In a wafer probe card, 128 contact springs, 0.51 mm across and 1.7 long, join the main board to a ceramic plate that a stop frame holds 1.5 above it; one part must keep them upright, insulated and in place, even while it is lifted in, at 15 to 85 °C. From card centre the springs stand at 1.0 pitch: 24 at y 11.1 from x −11.5; 5, 3 and 3 at y 8.1 from −7.75, 0.25 and 6.75; 4, 10 and 3 at y 0.3 from −11.75, −4.75 and 9.25; 24 at y −9.5 from −11.75; the last three rows repeat 3 lower and 0.5 towards +x. Two 2 mm dowels at (19, 16) and (19, −13) place the part inside the stop frame's 44.3 square window, which has corners of radius 3, and 100 are needed a year.

Each spring has to stay in the carrier during assembly and still be free to compress at both ends. Its hole is therefore 0.55 across, 0.02 clear all round, with a waist at mid-depth 0.5 across and 0.06 tall. The waist nips the 0.51 spring by 0.01 and keeps it.

The carrier is milled from polyimide sheet, which insulates and stands 85 °C; a mould isn't worthwhile for 100 a year. Opening the holes from both faces leaves the waist between them. At 1.0 pitch, 0.45 of material remains between neighbouring holes.

At 1.3 thick the carrier is 0.2 thinner than the gap, so it never takes the squeeze meant for the springs. They stand 0.2 proud of each face before fitting. The 44 square outline clears the window by 0.15 a side, which leaves the placing to the dowels. One dowel hole is round, 2.02 across; the other is 0.2 longer towards the first, so a small error in their spacing can't jam it.

CAD program (build123d, mm):

```python
"""Interposer carrier."""

from build123d import *

def spaced(count, pitch, middle=0):
    return [middle + (k - (count - 1) / 2) * pitch for k in range(count)]


SLIP = 0.02
GROWTH = 0.2  # the second hole of a loose piece is so much longer than wide
STACK_DOWELS, STACK_DOWEL = [(19, 16), (19, -13)], (2, 16)  # they place and key the carrier
CARRIER = 44
CARRIER_R = 3
CARRIER_T = 1.3
SPRING_HOLE, WAIST_D, WAIST_T = 0.55, 0.5, 0.06  # the waist nips the spring lightly: it is kept, and still finds its middle
OFFSET = 2
NEEDLE_PITCH = 0.4
LAND_PITCH, LAND_STEP = 1, 1.5
OPEN_ROW = (11.6, 24)  # y, needles at twice the pitch
CLOSE_ROWS = [(8.6, -4.4, 10), (8.6, 1.2, 6), (8.6, 6.4, 6), (0.8, -8, 8), (0.8, 0, 20), (0.8, 8.4, 6), (-9, 0, 48)]  # y, middle, needles
NEEDLES = [(x, OPEN_ROW[0], 1) for x in spaced(OPEN_ROW[1], 2 * NEEDLE_PITCH)] + [
    (x, y, (-1) ** k) for y, middle, count in CLOSE_ROWS for k, x in enumerate(spaced(count, NEEDLE_PITCH, middle))]
LANDS = [(x * LAND_PITCH / (2 * NEEDLE_PITCH), y - OFFSET + side * LAND_STEP) for x, y, side in NEEDLES]


def at(places, z):
    return [Pos(x, y, z) for x, y in places]


def under(places, z):
    return [p * Rot(180, 0, 0) for p in at(places, z)]


def dowel_holes(places, *sizes, rotation=0):
    """A round hole, and a slot that points at it."""
    with BuildSketch() as holes:
        with Locations(places[0]):
            Circle((sizes[0] + SLIP) / 2)
        with Locations(places[1]):
            SlotCenterToCenter(GROWTH, sizes[-1] + SLIP, rotation)
    return holes.sketch


def make_plate(size, radius, thickness, *holes):
    with BuildPart() as plate:
        with BuildSketch():
            RectangleRounded(*size, radius)
        extrude(amount=thickness)
        for places, d in holes:
            with Locations(places):
                Hole(d / 2)
    return plate.part


with BuildPart() as carrier:
    add(make_plate((CARRIER, CARRIER), CARRIER_R, CARRIER_T, (LANDS, WAIST_D)))
    with Locations(at(LANDS, CARRIER_T) + under(LANDS, 0)):
        Hole(SPRING_HOLE / 2, (CARRIER_T - WAIST_T) / 2)
    extrude(dowel_holes(STACK_DOWELS, STACK_DOWEL[0], rotation=90), CARRIER_T, mode=Mode.SUBTRACT)

result = carrier.part
```
